- The piece by which a robot's gripper holds a noodle basket.
- Datum: the basket handle's flat face, z = 0; the gripper comes from −z. y is up.
- Handle: 20 mm wide, two M4 screws at y = ±11 mm.
- Fingers: two, closing along x with 130 N each, 40 N if air fails. Faces open to 42 mm apart and close to 8 mm if empty. Each is 18 mm high and 8 mm thick, with its tip at z = −2 and its foot at z = −42.
- Each finger has a ridge across it, 2 mm high, 12 mm wide at the top and 16 mm at the root, centred on z = −25.
- Load: 33 N, 230 mm below the block's middle and at z = +53; the basket is also tipped past level.
- Must not slip out, and must go in with some misalignment.
- Boiling water and steam near food. 600 a year.

Tipped level, the basket turns the block with 33 × 0.23 = 7.6 N m. Friction from 130 N cannot be trusted with that, so the shape carries it. The block is an I in section. The fingers squeeze a 10 mm web, and square shoulders 6 mm deep lie over and under them with 0.2 mm of play a side. Across 22 mm the moment becomes 345 N on the shoulders, which steel bears easily.

Beyond the shoulders each channel flares by 30°, so a finger a few millimetres off still finds its way in. The nose is chamfered by 8 mm.

A 16.2 mm groove across each side takes the finger's ridge and stops the block sliding straight off, even on 40 N. It leaves the web 5 mm thick.

Tipped level, the basket also turns the block about y, as its load lies 78 mm in front of the ridges: 33 × 0.078 = 2.6 N m. The shoulders do not resist that. With ridges that slope from the root, only the squeeze does, over the 34 mm of each finger that lie flat on the web behind its tapered tip. 130 N holds 4.4 N m, but 40 N only 1.4 N m: if air fails then, the block pries the fingers open and a hot, full basket can fall. So I ask the fingers' designer to give each ridge square flanks, 16 mm apart, for the first 1 mm from the root, and to slope it only above that, to the same 12 mm at the top. Today's ridges still slope from the root, so the danger stands, and the block must not be used on fingers without these flanks. The groove is drawn to suit them: after the block has turned by about 1°, its square walls meet the flanks, and across the 10 mm web the moment becomes 260 N on each ridge, whatever the squeeze. A stronger spring is no way out: a stop vents the air, and a caught hand must then still be able to open the fingers.

304 suits food and steam. The block is sawn from bar and milled, all with straight cuts. Two M4 threads, 8 mm deep, end before the groove.

The part in CadQuery (millimetres):

```python
"""Grip block. The handle's face is z = 0. Each channel flares toward its side, a groove crosses it for the finger's ridge, and the nose is tapered."""

import math
import cadquery as cq

PITCH = {2.5: 0.45, 3: 0.5, 4: 0.7, 5: 0.8, 6: 1, 8: 1.25}
ADAPTER = (76, 52, 13)
GRIPPER = (96, 34, 43)
JAW_RISE = 5
BLOCK, BLOCK_HOLES, BLOCK_THREAD = (40, 32, 42), 22, 8
WEB, SHOULDER_DEPTH, SHOULDER_PLAY, FLARE, NOSE = 10, 6, 0.2, 30, 8
FINGER = (25, 18, 48)
RIDGE, RIDGE_RISE, RIDGE_Z, RIDGE_PLAY = 12, 2, 25, (0.1, 0.5)  # play beside it and over it
JAW_TOP = ADAPTER[2] + GRIPPER[2] + JAW_RISE
HANDLE_Z = JAW_TOP + FINGER[2] + 2


def tapped(body, places, d, depth):
    """Blind threads, down from each place, with the tap drill's run-out."""
    thread = cq.Workplane("XY").pushPoints(places).circle(d / 2).extrude(-depth)
    drill = cq.Workplane("XY").pushPoints(places).circle((d - PITCH[d]) / 2).extrude(-(depth + 2 * PITCH[d]))
    return body.cut(thread).cut(drill)


GROOVE_Z, GROOVE_WIDTH, GROOVE_FLOOR = JAW_TOP + RIDGE_Z - HANDLE_Z, RIDGE + 2 * (RIDGE_RISE + RIDGE_PLAY[0]), WEB / 2 - RIDGE_RISE - RIDGE_PLAY[1]


def block_places(z):
    return [(0, side * BLOCK_HOLES / 2, z) for side in (1, -1)]


width, height, length = BLOCK
half, knee = FINGER[1] / 2 + SHOULDER_PLAY, WEB / 2 + SHOULDER_DEPTH
mouth = half + (width / 2 - knee) * math.tan(math.radians(FLARE))

channel = (
    cq.Workplane("XY")
    .polyline([(WEB / 2, -half), (knee, -half), (width / 2, -mouth), (width / 2, mouth), (knee, half), (WEB / 2, half)])
    .close()
    .extrude(-length)
)
grooves = (
    cq.Workplane("XY", origin=(0, 0, GROOVE_Z))
    .pushPoints([(side * (GROOVE_FLOOR + width / 2), 0) for side in (1, -1)])
    .box(width, height, GROOVE_WIDTH)  # its square walls suit the square flanks that the ridges' roots have yet to get
)

part = (
    cq.Workplane("XY")
    .rect(width, height)
    .extrude(-length)
    .faces("<Z")
    .edges("|Y")
    .chamfer(NOSE)
    .cut(channel)
    .cut(channel.mirror("YZ"))
    .cut(grooves)
)

result = tapped(part, block_places(0), 4, BLOCK_THREAD)
```
